In a wire pull tester, one upright block holds the thrust end of a lead screw and the ends of two guide rods. Datum: base plate's top and centre line.

- Rods: 16 mm, at y = ±38, 22 mm high. They must not slide.
- Screw: on the centre line, 22 mm high, in two bearings of 22 mm outside diameter, together 14 mm wide. They go in from the carriage side.
- The screw pushes away from the carriage with 500 N, and 1,500 N at a stall.
- Two lock nuts, 15 mm over the corners, turn directly behind the bearings.
- A bearing cover needs four M3 threads on a 25 mm square.
- From the base come M6 bolts at y = ±21 and 5 mm dowels at y = ±50, which stand 8 mm proud. The dowels' spacing may vary by 0.04 mm.
- A switch bracket lies on top, 44 mm high, with M3 screws at y = 28 and 48.
- 300 a year.

The thrust sets the section. The bearings sit 14 mm deep in an 18 mm block, against a wall 4 mm thick with a 17 mm hole. That hole clears the lock nuts. The bearings stand back to back, so the wall meets the narrow face of an outer ring, 18.8 mm inside and 21.4 mm outside: π/4 × (21.4² - 18.8²) = 82 mm², and a stall presses with only 18 MPa. Milled 6061-T6 is ample, and is anodised.

A stall also tips the block about its foot's edge, 8.7 mm from the bolts: 1,500 × 22 / 8.7 = 3.8 kN, shared by two M6 in threads 14 mm deep.

One dowel stands in a reamed 5 mm hole. The other has a slot 5 mm wide and 6 mm long across the block, which squares it while the pins' distance stays free.

At 114 mm wide, the block leaves 11 mm outside each rod seat. M5 set screws from the top hold the rods. The bracket's M3 threads lie on either side of one of them.

The part in build123d (millimetres):

```python
"""Thrust block."""

from build123d import *

PITCH = {2: 0.4, 3: 0.5, 4: 0.7, 5: 0.8, 6: 1, 8: 1.25}  # ISO metric coarse
CORE = {2: 1.6, 3: 2.5, 4: 3.3, 5: 4.2, 6: 5, 8: 6.8}  # tap drills
EDGE, MOUTH = 0.3, 0.5  # broken edges; lead-ins of seats and spigots
BASE_T = 8
AXIS_H = 22
ROD_Y = 38
ROD_D = 16
BLOCK_W = 114
BLOCK_H = 44
THRUST_T = 18
BLOCK_BOLT_Y, BLOCK_DOWEL_Y, BLOCK_DOWEL, ROD_SCREW = 21, 50, (5, 16), (5, 10)
BLOCK_DOWEL_DEEP = BLOCK_DOWEL[1] - BASE_T + 2
DOWEL_FLOAT = 1  # the +y dowel stands in a slot so much longer than wide: it squares the block and leaves the pins' distance free
TAP_DEEP = {3: 8, 4: 13, 5: 12, 6: 14}  # blind threads
BEARING_D = 22
BEARING_W = 7
PAIR_W, BEARING_ABUT = 2 * BEARING_W, 17  # two 708 A, back to back, take the pull
CAP_SCREWS = 25
STRIP_SLOTS = 20
UP, DOWN = (Align.CENTER, Align.CENTER, Align.MIN), (Align.CENTER, Align.CENTER, Align.MAX)
WAYS = {"+x": (1, 0, 0), "-x": (-1, 0, 0), "+y": (0, 1, 0), "-y": (0, -1, 0), "+z": (0, 0, 1), "-z": (0, 0, -1)}


def facing(way, x=0, y=0, z=0):
    """A place whose own z points that way."""
    return Location(Plane((x, y, z), x_dir=(0, 1, 0) if way[1] == "x" else (1, 0, 0), z_dir=WAYS[way]))


def corners(a, b):
    return [(i * a / 2, j * b / 2) for i in (-1, 1) for j in (-1, 1)]


def bore(d, depth):
    Cylinder(d / 2, depth, align=DOWN, mode=Mode.SUBTRACT)


def drilled(d, depth):
    """A blind hole that ends in the drill's point."""
    bore(d, depth)
    with Locations((0, 0, -depth)):
        Cone(0, d / 2, 0.3 * d, align=DOWN, mode=Mode.SUBTRACT)


def tap_drill(m, pitch=None):
    return m - pitch if pitch else CORE[m]


def tapped(m, depth=None, pitch=None):
    """A blind thread, drilled three pitches deeper."""
    depth = depth or TAP_DEEP[m]
    bore(m, depth)
    drilled(tap_drill(m, pitch), depth + 3 * (pitch or PITCH[m]))


def seat(d, depth, lead_in=MOUTH):
    """A close bore with a chamfered mouth: H7."""
    bore(d, depth)
    Cone(d / 2, d / 2 + lead_in, lead_in, align=DOWN, mode=Mode.SUBTRACT)


def pilot_drill(d):
    return round(d - 0.2, 1)


def reamed(d, depth):
    """A blind dowel hole: the pilot drill goes 1 deeper than the reamer."""
    seat(d, depth, EDGE)
    drilled(pilot_drill(d), depth + 1)


def both_faces(thick, y, z):
    """The two mouths of a bore along x."""
    return facing("+x", thick / 2, y, z), facing("-x", -thick / 2, y, z)


def rod_block(thick):
    """The block before its bearing seat is cut: rod seats with set screws, bolts and dowels below, the switch bracket on top."""
    with BuildPart() as part:
        Box(thick, BLOCK_W, BLOCK_H, align=UP)
        chamfer(part.edges().filter_by(Plane.YZ), EDGE)
        for side in (-1, 1):
            with Locations(*both_faces(thick, side * ROD_Y, AXIS_H)):
                seat(ROD_D, thick)
            with Locations((0, side * ROD_Y, BLOCK_H)):
                bore(ROD_SCREW[0], BLOCK_H - AXIS_H)
            with Locations((0, ROD_Y + side * STRIP_SLOTS / 2, BLOCK_H)):
                tapped(3)
            with Locations(facing("-z", 0, side * BLOCK_BOLT_Y)):
                tapped(6)
        with Locations(facing("-z", 0, -BLOCK_DOWEL_Y)):
            reamed(BLOCK_DOWEL[0], BLOCK_DOWEL_DEEP)
        with BuildSketch(), Locations((0, BLOCK_DOWEL_Y)):
            SlotCenterToCenter(DOWEL_FLOAT, BLOCK_DOWEL[0], rotation=90)
        extrude(amount=BLOCK_DOWEL_DEEP, mode=Mode.SUBTRACT)
        chamfer(part.edges(Select.LAST).group_by(Axis.Z)[0], EDGE)
        with Locations(facing("-z", 0, BLOCK_DOWEL_Y)):
            drilled(pilot_drill(BLOCK_DOWEL[0]), BLOCK_DOWEL_DEEP + 1)
    return part.part


with BuildPart() as part:
    add(rod_block(THRUST_T))
    with Locations(facing("+x", THRUST_T / 2, 0, AXIS_H)):
        seat(BEARING_D, PAIR_W)  # 708 A
        bore(BEARING_ABUT, THRUST_T)
        with Locations(*corners(CAP_SCREWS, CAP_SCREWS)):
            tapped(3)

result = part.part
```
